Fitters open this lid to connect a motor's power cable, then close it against coolant and dust. Work from the centre of the box frame's top face.

The frame is 102 by 88 mm outside with 4 mm corner radii. Its opening is 92 mm wide at the top, and between the corner posts the side walls are free for 59 mm there. The posts have M4 threads, 10 mm deep, at (±44, ±37). A sponge gasket 2 mm thick lies on the frame and must end at 1.3 mm however hard the screws are driven. Live terminals inside end 4.8 mm below the frame's top.

The lid has to be earthed through its screws, and it should have nothing that catches on a cable. Plan for 2,000 pieces a year.

The lid is a flat plate, 3.5 mm thick, and could be milled. But it also wants feet, ribs and countersinks, and at this volume a pressure die casting in A380 gives all of them with no machining.

It matches the frame's outline. The M4 screws sit flush in countersinks, and the upper edge is rounded by 0.8 mm, so cables slide over. Under each screw a foot 6.8 mm across reaches down 1.3 mm and meets the frame's post. The screw then pulls metal on metal, and the sponge keeps its squeeze.

Two ribs, 56 mm long and 3 mm high, drop inside the side walls between the posts and centre the lid with 0.7 mm of play to each side, since they taper and enter the frame 1.3 mm below the plate. Lengthwise they leave 1.8 mm at each end, and the countersunk screws do the rest. They stay close to the walls, away from the terminals. The countersinks are masked from the paint, so the screws earth the lid.

The part in CadQuery (millimetres):

```python
"""Box lid, feet down. z = 0 is the plate's underside, 1.3 above the frame's top face."""

import math
import cadquery as cq

GASKET_GAP = 1.3
FOOT_D = 6.8
M4_CLEAR = 4.5
BOX_W = 102
BOX_L = 88
BOX_H = 36.5
BOX_R = 4
LID_T = 3.5
BOX_WALL = 4
BOX_CORE_DRAFT = 1.5
POST_INSET = 7
POST_SPOTS = [(i * (BOX_W / 2 - POST_INSET), j * (BOX_L / 2 - POST_INSET)) for i in (-1, 1) for j in (-1, 1)]
RAIL_W, RAIL_L, RAIL_H, RAIL_PLAY = 2.5, 56, 3, 0.5


def tan(degrees):
    return math.tan(math.radians(degrees))


def rounded(width, length, radius):
    """A rectangle with round corners, centred."""
    return cq.Sketch().rect(width, length).vertices().fillet(radius)


def turned(points):
    """A solid of revolution about z through (radius, z) points."""
    return cq.Workplane("XZ").polyline(points).close().revolve(360, (0, 0), (0, 1))


def countersunk(thickness):
    """The room of a cast hole for an ISO 10642 M4 screw, below z = 0."""
    r = M4_CLEAR / 2
    return turned([(0, 0), (4.5, 0), (r + 0.08, r - 4.42), (r, -thickness), (0, -thickness)])


def foot(way):
    """A gasket's stop on a face at z = 0, standing up (way 1) or down (-1)."""
    return turned([(0, 0), (FOOT_D / 2, 0), (FOOT_D / 2 - 0.05, way * GASKET_GAP), (0, way * GASKET_GAP)])


def rails(height_in_frame):
    """Two ribs that centre the lid in the frame, whose opening narrows with height."""
    x = BOX_W / 2 - BOX_WALL - height_in_frame * tan(BOX_CORE_DRAFT) - RAIL_PLAY - RAIL_W / 2
    rail = cq.Workplane("XY").placeSketch(rounded(RAIL_W, RAIL_L, 1)).extrude(-RAIL_H, taper=10)
    return rail.translate((-x, 0, 0)).union(rail.translate((x, 0, 0)))


lid = (
    cq.Workplane("XY")
    .placeSketch(rounded(BOX_W, BOX_L, BOX_R))
    .extrude(LID_T, taper=2)
    .faces(">Z")
    .edges()
    .fillet(0.8)
)

# the rails, rounded where they meet the plate
inner_x, inner_y = BOX_W / 2 - BOX_WALL, BOX_L / 2 - BOX_WALL
lid = (
    lid.union(rails(BOX_H))
    .edges(cq.selectors.BoxSelector((-inner_x, -inner_y, -0.1), (inner_x, inner_y, 0.1)))
    .fillet(0.6)
)

for x, y in POST_SPOTS:
    lid = lid.union(foot(-1).translate((x, y, 0)))
    lid = lid.cut(countersunk(LID_T + GASKET_GAP).translate((x, y, LID_T)))

result = lid
```
